In a gym machine, this part carries the outer end of a turning shaft from a floor rail up to a short vertical post. Take the middle of the rail's width, on its top face and straight below the shaft, as datum: the rail is 50 wide and runs fore and aft, and the post, a 75 x 50 x 3 steel tube with its 75 side fore and aft, begins 470 higher and 70 further outboard. A cam turns directly above the rail and reaches down to 326 above the datum, with its outer face on the rail's centreline. The shaft, 617 above the datum, pulls rearward with up to 1.1 kN, and with several times that if the weights are dropped. A rubber bumper on the front face has its lower M6 screw 432 up and 70 outboard, in a rivet nut that needs a 9 mm hole. 300 a year, indoors.

The cam occupies the space straight above the rail, so the leg has to lean outward at once. A lean of 8.5 degrees covers the 70 mm offset in 470 mm of height and leaves about 23 mm beside the cam's lowest reach.

I use the post's own section, 75 x 50 x 3 tube, but in S355, with the 75 side along the pull. At the foot, 1.1 kN x 617 mm over a section modulus of about 13,900 mm³ gives 49 MPa. In S235 yield would begin at about 5.3 kN, which a dropped stack may reach: that is only 4.8 times the steady pull. In S355 the same tube yields at about 8.0 kN, 7.3 times the pull. The rail is the same tube, with its 75 side upright, and takes the same moment at the weld. In S235 it would yield at about 5 kN, before the leg, so I ask the rail's designer for S355 too, in the same size, which brings it to a little over 7 kN.

The tube is sawn, drilled and welded at both ends. The foot is mitred by the full 8.5 degrees to sit flat on the rail. The top is cut at half that, 4.25 degrees, so that its outline matches a post cut at the same angle. The 9 mm hole goes through the front wall only. It lies about 6 mm off the tube's centreline, because the bumper hangs vertically and the leg doesn't.

The model, in CadQuery:

```python
"""Outer leg, of 75 x 50 x 3 tube in S355.

The origin is the datum on the rail, but Z runs up the leg, 8.5 degrees off the vertical.
-X is outboard and -Y the front. Heights among the constants are from the floor, 90 below the datum.
"""

import math
import cadquery as cq


def cos(angle):
    return math.cos(math.radians(angle))


def tan(angle):
    return math.tan(math.radians(angle))


THIN = 50
DEEP = 75
WALL, CORNER = 3, 6
RIVET_HOLE = 9
FOOT_H = 15
RAIL_TOP = FOOT_H + DEEP
RAIL_X = -635
PIVOT_Y = 52
OUTER_LEAN = 8.5
OUTER_KNEE = 560
OUTER_X = RAIL_X - (OUTER_KNEE - RAIL_TOP) * tan(OUTER_LEAN)
BUMPER_Z = 556
BUMPER_SCREWS = 68
BUMPER_HOLES = [(OUTER_X, PIVOT_Y - DEEP / 2, BUMPER_Z + way * BUMPER_SCREWS / 2) for way in (1, -1)]


def tube(w, h, z0, z1, start=0, end=0):
    """Rectangular tube along z, with its ends mitred about y."""
    x = w / 2
    bar = (
        cq.Workplane("XZ")
        .polyline([
            (-x, z0 - x * tan(start)),
            (x, z0 + x * tan(start)),
            (x, z1 + x * tan(end)),
            (-x, z1 - x * tan(end)),
        ])
        .close()
        .extrude(h / 2, both=True)
        .edges("|Z")
        .fillet(CORNER)
    )
    bore = (
        cq.Workplane("XY", origin=(0, 0, z0 - w))
        .rect(w - 2 * WALL, h - 2 * WALL)
        .extrude(z1 - z0 + 2 * w)
        .edges("|Z")
        .fillet(CORNER - WALL)
    )
    return bar.cut(bore)


OUTER_LEG = cq.Location((RAIL_X, PIVOT_Y, RAIL_TOP), (0, -OUTER_LEAN, 0))

rivet = (OUTER_LEG.inverse * cq.Location(BUMPER_HOLES[1])).toTuple()[0]

leg = tube(THIN, DEEP, 0, (OUTER_KNEE - RAIL_TOP) / cos(OUTER_LEAN), -OUTER_LEAN, -OUTER_LEAN / 2)
leg = leg.cut(cq.Workplane("XZ", origin=rivet).circle(RIVET_HOLE / 2).extrude(-5))

result = leg
```
